Design a washable tray for the lower compartment of a delivery robot's bay. Goods of up to 7.5 kg stand on it, and it should keep a spilt 0.33 l drink at standstill and most of it while the robot brakes at 0.21 g.

Measure forward from the robot's vertical axis. The compartment's back wall is at -152 mm. It is 272 mm wide there and widens by 1 degree on each side toward the front, which is rounded to radius 217 and closed by a sill about 10 mm above the floor. The floor falls 1 degree forward to a 10 mm drain on the centre line at +197, which has to stay free. Drips from the compartment above land as far forward as +176. Staff take the tray out by hand through an opening 282 mm wide, past a soft door edge that gives way. 2,000 a year.

An open tray would let the whole spill run to the front when the robot brakes. So the floor is divided into cells by baffles 1.2 mm thick and 6 mm high, every 45 mm across and every 25 mm lengthwise. About 270 × 325 × 6 mm, less the baffles, holds 0.49 l. At 0.21 g the surface tilts by about 5 mm over a 25 mm cell, which still leaves some 0.28 l. The goods stand on the baffles, above the liquid.

All this is true only of a level tray, and the compartment's floor falls 1 degree. If the tray lay flat on it, a drink spilt near the front, or drained there from above, couldn't climb to the rear cells: only about 0.23 l of the 0.33 l would stay in, and some 0.12 l under braking. So the tray stands on seven lengthwise runners, one below each lengthwise baffle and one 125 mm to either side of the middle, which grow from nothing at the back to 5.6 mm at the front and set it level. The wall stands 2 mm above the baffles, so a drink spreads from cell to cell wherever it is spilt, and all 0.33 l finds room in the 0.49 l. Under braking the filled cells keep 0.28 / 0.49 of it, about 0.19 l.

The runners lie along the fall, so they don't dam what runs under the tray. They put its front rim about 6 mm above the sill, and staff lift it about 10 mm to bring them over.

The front edge is at +182 mm, ahead of the last drips and about 10 mm short of the drain, so any overflow finds its way out.

It is moulded in ABS with 2 mm walls, 10 mm deep. The sides draft outward by 1 degree, and a 4 mm round along the bottom edge makes it easy to wipe. A gap of about 2.5 mm to the compartment's walls lets it lift out.

The part in FreeCAD (millimetres):

```python
"""Drip tray. Lies in the lower compartment and lifts out for washing. Goods stand on its baffles, whose cells hold 0.49 l when level and full, and 0.28 l of it under the hardest braking. Its runners set it level on the compartment's sloping floor.

What slops over runs down the liner's floor to the drain, in the gutter between this tray and the sill. The liner is the compartment's shell.

The robot's axis is at x = y = 0 and its front is toward -y, so +182 in the brief is y = -182 here. The underside of the tray's floor is at z = 0, and the runners reach down from it."""

import math
import FreeCAD as App
import Part
from FreeCAD import Vector

WALL = 3
DRAFT = 1  # on the compartment's walls and floor, and on the tray's sides, baffles and runners
LINER_BACK = 155
LINER_HALF = 139
LEDGE = 8
SHELF_Z, SHELF_SKIN = 482, 3
SHELF_RIM = 4
DRIP_DEPTH, DRIP_WALL, DRIP_GAP, DRIP_EDGE, DRIP_FRONT = 10, 2, 2.5, 212, -182
BAFFLE, BAFFLE_HEIGHT, BAFFLE_XS, BAFFLE_YS = 1.2, 6, range(-90, 91, 45), range(-150, 130, 25)
RUNNER_XS, RUNNER_INSET, RUNNER_BACK = (-125, *BAFFLE_XS, 125), 5, 144  # they end inside the bottom edge's round, and grow forward from the back
FAR = 1000
SHELF_TOP = SHELF_Z - SHELF_RIM
SHELF_UNDER = SHELF_TOP - SHELF_SKIN
LEDGE_Z = SHELF_UNDER - 0.5


def liner_half_width(y, z):
    """From the middle to the liner's outer face."""
    return LINER_HALF + LEDGE * (z > LEDGE_Z) + (LINER_BACK - y) * math.tan(math.radians(DRAFT))


def tier_outline(z, margin, inset, edge, front, flare=0.0):
    """A tier in plan, with that margin to the liner's walls, drawn in all round by the inset and then out by the flare."""
    corner = 6 - inset
    lean = math.radians(DRAFT)

    # centres of the corner rounds on the +x side, from front to back
    reach = edge - inset - corner
    side = (liner_half_width(0, z) - WALL - margin - inset) * math.cos(lean) - corner
    y_front = front + inset + corner
    y_back = LINER_BACK - WALL - margin - inset - corner
    angle = lean - math.acos(side / reach)
    a = Vector(math.sqrt(reach**2 - y_front**2), y_front, 0)
    b = Vector(reach * math.cos(angle), reach * math.sin(angle), 0)
    c = Vector((side - y_back * math.sin(lean)) / math.cos(lean), y_back, 0)

    # outward directions of the front, the round edge, the side and the back
    to_front, to_back = Vector(0, -1, 0), Vector(0, 1, 0)
    to_a, to_b = a * (1 / reach), b * (1 / reach)
    to_side = Vector(math.cos(lean), math.sin(lean), 0)

    def arc(centre, u, v, radius):
        return [centre + d * radius for d in (u, (u + v).normalize(), v)]

    r = corner + flare
    right = [
        arc(a, to_front, to_a, r),
        arc(Vector(0, 0, 0), to_a, to_b, reach + r),
        arc(b, to_b, to_side, r),
        arc(c, to_side, to_back, r),
    ]
    left = [[Vector(-p.x, p.y, 0) for p in reversed(points)] for points in reversed(right)]
    arcs = right + left
    edges = []
    for points, following in zip(arcs, arcs[1:] + arcs[:1]):
        edges.append(Part.Arc(*points).toShape())
        if points[2].distanceToPoint(following[0]) > 1e-6:
            edges.append(Part.LineSegment(points[2], following[0]).toShape())
    return Part.Wire(edges)


def drip_tray_form(inset):
    flare = DRIP_DEPTH * math.tan(math.radians(DRAFT))
    bottom = tier_outline(0, DRIP_GAP, inset, DRIP_EDGE, DRIP_FRONT)
    top = tier_outline(0, DRIP_GAP, inset, DRIP_EDGE, DRIP_FRONT, flare)
    bottom.translate(Vector(0, 0, inset))
    top.translate(Vector(0, 0, inset + DRIP_DEPTH))
    form = Part.makeLoft([bottom, top], True, True)
    bottom_edges = [e for e in form.Edges if all(abs(v.Z - inset) < 1e-5 for v in e.Vertexes)]
    return form.makeFillet(4 - inset, bottom_edges)


def bar(root, low, high, draft):
    """A long drafted bar along y, as thick as a baffle at the root's height."""
    def half(z):
        return BAFFLE / 2 - (z - root) * math.tan(math.radians(draft))

    y = -FAR / 2
    points = [
        Vector(-half(low), y, low),
        Vector(half(low), y, low),
        Vector(half(high), y, high),
        Vector(-half(high), y, high),
    ]
    return Part.Face(Part.makePolygon(points + points[:1])).extrude(Vector(0, FAR, 0))


# the baffles' feet are sunk into the tray's floor
baffle = bar(DRIP_WALL, DRIP_WALL / 2, DRIP_WALL + BAFFLE_HEIGHT, DRAFT)
cross_baffle = baffle.rotated(Vector(0, 0, 0), Vector(0, 0, 1), 90)
bars = [baffle.translated(Vector(x, 0, 0)) for x in BAFFLE_XS]
bars += [cross_baffle.translated(Vector(0, y, 0)) for y in BAFFLE_YS]
baffles = bars[0].multiFuse(bars[1:]).removeSplitter()

# room for the runners, down to the compartment's floor
plan = tier_outline(0, DRIP_GAP, RUNNER_INSET, DRIP_EDGE, DRIP_FRONT)
plan.translate(Vector(0, 0, -DRIP_DEPTH))
room = Part.Face(plan).extrude(Vector(0, 0, DRIP_DEPTH + DRIP_WALL))
slope = math.tan(math.radians(DRAFT))
below = Part.Face(Part.makePolygon([
    Vector(-FAR, -FAR, (-FAR - RUNNER_BACK) * slope),
    Vector(-FAR, FAR, (FAR - RUNNER_BACK) * slope),
    Vector(-FAR, FAR, -FAR),
    Vector(-FAR, -FAR, -FAR),
    Vector(-FAR, -FAR, (-FAR - RUNNER_BACK) * slope),
])).extrude(Vector(2 * FAR, 0, 0))
room = room.cut(below)

runner = bar(DRIP_WALL / 2, DRIP_WALL / 2 - DRIP_DEPTH, DRIP_WALL / 2, -DRAFT)
runners = [runner.translated(Vector(x, 0, 0)).common(room) for x in RUNNER_XS]

cells = drip_tray_form(DRIP_WALL).cut(baffles)
tray = drip_tray_form(0).cut(cells)
tray = tray.fuse(runners).removeSplitter()

result = tray
Part.show(result)
```
